Lower half of a drone's hull. It keeps drizzle off the electronics, guides cooling air and carries no flight load. Datum: belly's underside on the upright axis; x right, y rear, z up.
- Frame plate: underside at z 6. M4 screws at (±40, ±98); 8 mm metal spacers pass at (±98, ±40).
- Free openings: 24 mm at (±52, ±52), 12 mm at (±80, 0).
- Arm tubes, 28 mm, leave along the diagonals at z 41; gaskets press on flats 183 mm out.
- Upper shell meets it at z 41. Outline: fourth-power superellipse, 292 × 294 mm, with 72 mm lobes on the diagonals.
- Fans draw air through both sides, y ±45, z 8 to 35. It leaves at front, rear and belly.
- Two M12 panel units: (±13, 142, 25), facing 30° down.
- Four antennas, 40 × 8 mm: (±47, ±134, 31), clear of metal.
- 50 a year.

Fifty hulls a year with openings on every side would not repay a mould with slides, so the shell is printed in PA12 and painted. Printing also makes bosses, fins and lip in one piece with the wall, which is 2.5 mm thick but thins to about 1.7 mm on the flanks of the lobes.

Air enters through ten slots of 25 × 4 mm in each side. It leaves through twelve of 15 × 4 mm at each end and eighteen of 28 × 3 mm in the belly.

Eight bosses stand under the frame plate. Four have 8.4 mm holes, so that the metal spacers pass through and take the landing gear's clamping force past the nylon. These four end at z 5.5, 0.5 mm below the plate. The full 6 mm of the spacers would leave nothing for the print's tolerance of about 0.3 mm: a boss that comes out tall would be clamped, and the gear screws would slacken as it creeps. At 5.5 mm, even a tall one stays 0.2 mm clear. The other four reach the plate and take the shell's own M4 screws.

A lip 4 mm high stands inside the seam and locates the upper shell. The arm holes are 29 mm, 0.5 mm clear of the tubes all round. Four upright fins, 1.5 mm thick, hold the antennas out beyond the metal frame.

The part in build123d (millimetres):

```python
"""Bottom shell. The belly's underside, z = 0 in the brief, lies at z = 438 here; x and y are the same."""

import functools
import math
from build123d import *

ARM_BEARINGS = (45, 135, 225, 315)
CLEAR = {3: 3.4, 4: 4.5}  # clearance holes for M3 and M4
ROOT_R, SEAM_Z = 185, 479
BELLY, LEDGE, HULL_END, LOBE_SPREAD, HULL_FULLNESS = 438, 522, ROOT_R - 2, 13, 4
HULL_ROWS = [(BELLY, 112, 112, 14), (445, 124, 124, 19), (454, 134, 134, 25), (466, 143, 143, 62), (SEAM_Z, 146, 147, 72),
             (492, 140, 143, 72), (504, 129, 135, 28), (514, 118, 127, 14), (LEDGE, 110, 120, 0)]
WALL = 2.5
DOME_TOP = 597
LIP_H = 4
VENT_PITCH, VENT_SIZE, VENT_Y = 8, (28, 3), 72
INLET_SIZE, INLET_Z, OUTLET_SIZE, OUTLET_Z, OUTLET_V = (25, 4), 459.5, (15, 4), 449, 48  # cooling air
PANEL_D = 12
PANEL_L = 14
PANEL_BOSS = 6
PANEL_AT = (142, 13, 463)
PANEL_DIP = 30
PLATE_T = 2
PLATE_HALF = 113
FLOOR_Z = 446
POST_U, POST_V = 98, 40  # along and across each bay between two arms
TUBE_D = 28
LEAD_HOLE = 12
LEAD_U = 80
FAN_SIZE = 40
DUCT_U = PLATE_HALF + 0.5
DUCT_T = 3
ANTENNA_SIZE, ANTENNA_AT, FIN_SIZE = (40, 8, 1), (134, 47, 469), (42, 17, 1.5)
SPACER_D, SPACER_L = 8, FLOOR_Z - PLATE_T - BELLY
BOSS_GAP = 0.5  # the bosses around the spacers end this far below the plate, so that they are never clamped
MOUNTS = (104, 104)
MOUNT_ROOM = 24
UP = (Align.CENTER, Align.CENTER, Align.MIN)
DOWN = (Align.CENTER, Align.CENTER, Align.MAX)


def even(rows, count):
    """Rows at even steps, on curves that pass through the given ones and never overshoot them."""
    steps = [math.dist(a, b) for a, b in zip(rows, rows[1:])]
    rates = [[(v - u) / h for u, v in zip(a, b)] for a, b, h in zip(rows, rows[1:], steps)]
    slopes = [rates[0], *([2 * p * q / (p + q) if p * q > 0 else 0 for p, q in zip(a, b)] for a, b in zip(rates, rates[1:])), rates[-1]]
    out = []
    for i in range(count):
        s, k = i * sum(steps) / (count - 1), 0
        while k < len(steps) - 1 and s > steps[k]:
            s, k = s - steps[k], k + 1
        t, h = s / steps[k], steps[k]
        out.append(tuple((1 + 2 * t) * (1 - t) ** 2 * a + t * (1 - t) ** 2 * h * p + t * t * (3 - 2 * t) * b + t * t * (t - 1) * h * q
                         for a, b, p, q in zip(rows[k], rows[k + 1], slopes[k], slopes[k + 1])))
    return out


def reach(angle, a, b, n):
    """The radius of a superellipse."""
    return (abs(math.cos(angle) / a) ** n + abs(math.sin(angle) / b) ** n) ** (-1 / n)


def outline(z, a, b, lobe, inset=0):
    """A level outline of the hull: a rounded square with a lobe toward each arm."""
    points = []
    for k in range(48):
        t = k * math.tau / 48
        r = reach(t, a - inset, b - inset, HULL_FULLNESS) + lobe * math.exp(-((math.degrees(t) % 90 - 45) / LOBE_SPREAD) ** 2)
        points.append(Vector(r * math.cos(t), r * math.sin(t), z))
    return Wire([Edge.make_spline(points, periodic=True, parameters=list(range(49)))])


@functools.cache
def hull_body(wall=0):
    """The hull, cut square at the arm roots; with wall, the room inside it."""
    squeeze = 1 - 2 * wall / (LEDGE - BELLY)
    middle = (LEDGE + BELLY) / 2
    with BuildPart() as hull:
        add(Solid.make_loft([outline(middle + (z - middle) * squeeze, a, b, lobe, wall) for z, a, b, lobe in even(HULL_ROWS, 21)]))
        Box(2 * (HULL_END - wall), 2 * (HULL_END - wall), DOME_TOP, rotation=(0, 0, ARM_BEARINGS[0]), align=UP, mode=Mode.INTERSECT)
    return hull.part


ARMS = [Rot(0, 0, bearing) for bearing in ARM_BEARINGS]
BAYS = [Rot(0, 0, bearing - 45) for bearing in ARM_BEARINGS]  # right, rear, left, front
GEAR_POSTS, SHELL_POSTS = ([bay * Pos(POST_U, side * POST_V, 0) for bay in bays for side in (-1, 1)] for bays in (BAYS[::2], BAYS[1::2]))
MOUNT_HOLES = GridLocations(*MOUNTS, 2, 2).locations
SIDES, ENDS = BAYS[::2], BAYS[1::2]  # right and left; rear and front
LEAD_HOLES = [side * Pos(LEAD_U, 0, 0) for side in SIDES]
BUTTON, OUTLET = (ENDS[0] * Pos(PANEL_AT[0], side * PANEL_AT[1], PANEL_AT[2]) * Rot(0, 90 + PANEL_DIP, 0) for side in (1, -1))  # z points out
ANTENNAS = [end * Pos(ANTENNA_AT[0], side * ANTENNA_AT[1], ANTENNA_AT[2]) * Rot(0, -90, 0) * Rot(0, 0, 90) for end in ENDS for side in (1, -1)]  # z points in
ROOT_HOLES = [arm * Pos(HULL_END, 0, SEAM_Z) * Rot(0, 90, 0) for arm in ARMS]


def seam_band(outer, inner, start, end):
    """A band that follows the seam between the shells, set in from the outside."""
    row = next(row for row in HULL_ROWS if row[0] == SEAM_Z)
    with BuildPart() as band:
        for inset, mode in ((outer, Mode.ADD), (inner, Mode.SUBTRACT)):
            extrude(Face(outline(SEAM_Z + start, *row[1:], inset)), end - start, dir=(0, 0, 1), mode=mode)
        Box(2 * (HULL_END - 2 * WALL), 2 * (HULL_END - 2 * WALL), DOME_TOP, rotation=(0, 0, ARM_BEARINGS[0]), align=UP, mode=Mode.INTERSECT)
    return band.part


@functools.cache
def make_bottom_shell():
    """Air comes in at the sides and leaves at nose, tail and belly. Four fins hold the antennas clear of the plates."""
    with BuildPart() as shell:
        add(hull_body())
        add(hull_body(WALL), mode=Mode.SUBTRACT)
        split(bisect_by=Plane.XY.offset(SEAM_Z), keep=Keep.BOTTOM)
        add(seam_band(1.5, 6, -2.5, 0))
        add(seam_band(4, 6, 0, LIP_H))
        with Locations([antenna * Pos(0, -ANTENNA_SIZE[1] / 2 - 1, 0) for antenna in ANTENNAS]):
            Box(*FIN_SIZE, align=(Align.CENTER, Align.MIN, Align.MAX))
        with Locations(ROOT_HOLES):
            Cylinder(TUBE_D / 2 + 0.5, 4 * WALL, mode=Mode.SUBTRACT)
        with Locations(BUTTON, OUTLET):
            Cylinder(PANEL_D / 2 + 3, PANEL_BOSS, align=DOWN)
            Cylinder(PANEL_D / 2 + 0.2, PANEL_L, align=DOWN, mode=Mode.SUBTRACT)
        for posts, height in ((GEAR_POSTS, SPACER_L - BOSS_GAP), (SHELL_POSTS, SPACER_L)):
            with BuildSketch(Plane.XY.offset(BELLY + 1)):
                with Locations(posts):
                    Circle(SPACER_D / 2 + WALL)
            extrude(amount=height - 1)
        with BuildSketch(Plane.XY.offset(BELLY)):
            with Locations(GEAR_POSTS):
                Circle(SPACER_D / 2 + 0.2)
            with Locations(SHELL_POSTS):
                Circle(CLEAR[4] / 2)
            with Locations(MOUNT_HOLES):
                Circle(MOUNT_ROOM / 2)
            with Locations(LEAD_HOLES):
                Circle(LEAD_HOLE / 2)
            with GridLocations(VENT_PITCH, 2 * VENT_Y, 9, 2):
                SlotOverall(*VENT_SIZE, rotation=90)
        extrude(amount=FLOOR_Z - BELLY, mode=Mode.SUBTRACT)
        with BuildSketch(*[side * Plane.YZ.offset(DUCT_U + DUCT_T).location for side in SIDES]):
            with Locations((0, INLET_Z)), GridLocations(VENT_PITCH, 0, 10, 1):
                SlotOverall(*INLET_SIZE, rotation=90)
        extrude(amount=FAN_SIZE, mode=Mode.SUBTRACT)
        with BuildSketch(*[end * Plane.YZ.offset(PLATE_HALF - 2).location for end in ENDS]):
            with Locations((-OUTLET_V, OUTLET_Z), (OUTLET_V, OUTLET_Z)), GridLocations(VENT_PITCH, 0, 6, 1):
                SlotOverall(*OUTLET_SIZE, rotation=90)
        extrude(amount=FAN_SIZE, mode=Mode.SUBTRACT)
    return shell.part


result = make_bottom_shell()
```
